- Links a servo's output gear to the shaft of its potentiometer. Any play here is an error in the angle.
- Gear side: a round pocket of 6.14 mm, with two lugs facing each other, 1.26 and 1.86 mm wide, that leave 4.4 mm between them. The parts must go together one way only.
- Datum: the pocket's floor. A fixed boss lies 2.0 mm below it.
- Shaft side: 3.0 mm across, with two flats 1.5 mm apart and a chamfered end. It comes up from below, out of sight, and passes 0.6 mm beyond the pocket's floor into a hollow.
- The shaft may stand slightly off centre; its own bush gives way.
- Travel 180°, light torque, -10 to 60 °C.
- Yearly need: 100,000.

Both joints have to be free of play, so both are press fits, and acetal is springy enough to hold them. The disc is 6.2 mm across, 0.06 mm tight in its pocket. Its notches, 1.2 and 1.8 mm wide, are as tight on the lugs, and their unlike widths rule out a half turn. They do not rule out a key that lies upside down: with both notches on one centre line it would still go in, with its funnel facing away from the shaft. The 1.2 mm notch therefore sits 0.5 mm sideways off that line. Once the narrow lug has moved with it, an upside-down key whose wide notch is on its lug meets the narrow lug 1.0 mm out of place and stays out. The gear's designer is asked to move the 1.26 mm lug by the same 0.5 mm, anticlockwise as seen from below; moved the other way, it would let the key in only upside down. This must be settled before the key and the gear are made: with the lug still on the centre line, the notch is 0.5 mm off it and the key goes in neither way up.

The shaft arrives unseen. The slot therefore starts as a funnel 2.0 mm wide and narrows over 0.8 mm to a land of 1.45 mm, which grips the 1.5 mm flats over the remaining 0.8 mm. The slot is closed at both ends, since an open fork would spread. At 3.3 mm long it leaves the round sides of the shaft free, so only the flats set the angle.

At 1.6 mm thick, the key stays 0.4 mm above the fixed boss. A chamfer round its upper edge starts it in the pocket. A tapered blade in the mould forms the slot in a straight pull.

The model, in CadQuery:

```python
"""Potentiometer key. Its underside, where the shaft enters, lies on z = 0; the pocket's floor is at z = 1.6."""

import cadquery as cq

BORE_LEAD_IN = 0.2
KEY_D = 6.2
KEY_T = 1.6
KEY_NOTCHES = (1.2, 1.8)
KEY_NOTCH_Y = (0.5, 0)  # the narrow notch sits off the centre line, so that an upside-down key stays out
KEY_WAIST = 4.4
KEY_MOUTH, KEY_SLOT_L, KEY_SLOT_W, KEY_SLOT_R, KEY_LAND = 2.0, 3.3, 1.45, 0.3, 0.8


def key_blank():
    """The key's outline, raised to its thickness."""
    blank = cq.Workplane("XY").circle(KEY_D / 2).extrude(KEY_T)
    for side, width, y in zip((-1, 1), KEY_NOTCHES, KEY_NOTCH_Y):
        notch = (
            cq.Workplane("XY")
            .center(side * (KEY_WAIST + KEY_D) / 2, y)
            .rect(KEY_D, width)
            .extrude(KEY_T)
            .edges("|Z")
            .fillet(0.3)
        )
        blank = blank.cut(notch)
    return blank


def key_slot():
    """A funnel that leads the potentiometer's flats up to the land that grips them."""
    sections = [
        cq.Sketch()
        .rect(width, KEY_SLOT_L)
        .vertices()
        .fillet(KEY_SLOT_R)
        .moved(cq.Location(cq.Vector(0, 0, z)))
        for z, width in ((0, KEY_MOUTH), (KEY_T - KEY_LAND, KEY_SLOT_W), (KEY_T, KEY_SLOT_W))
    ]
    return cq.Workplane("XY").placeSketch(*sections).loft(ruled=True)


key = key_blank().faces(">Z").edges().chamfer(BORE_LEAD_IN).cut(key_slot())

result = key
```
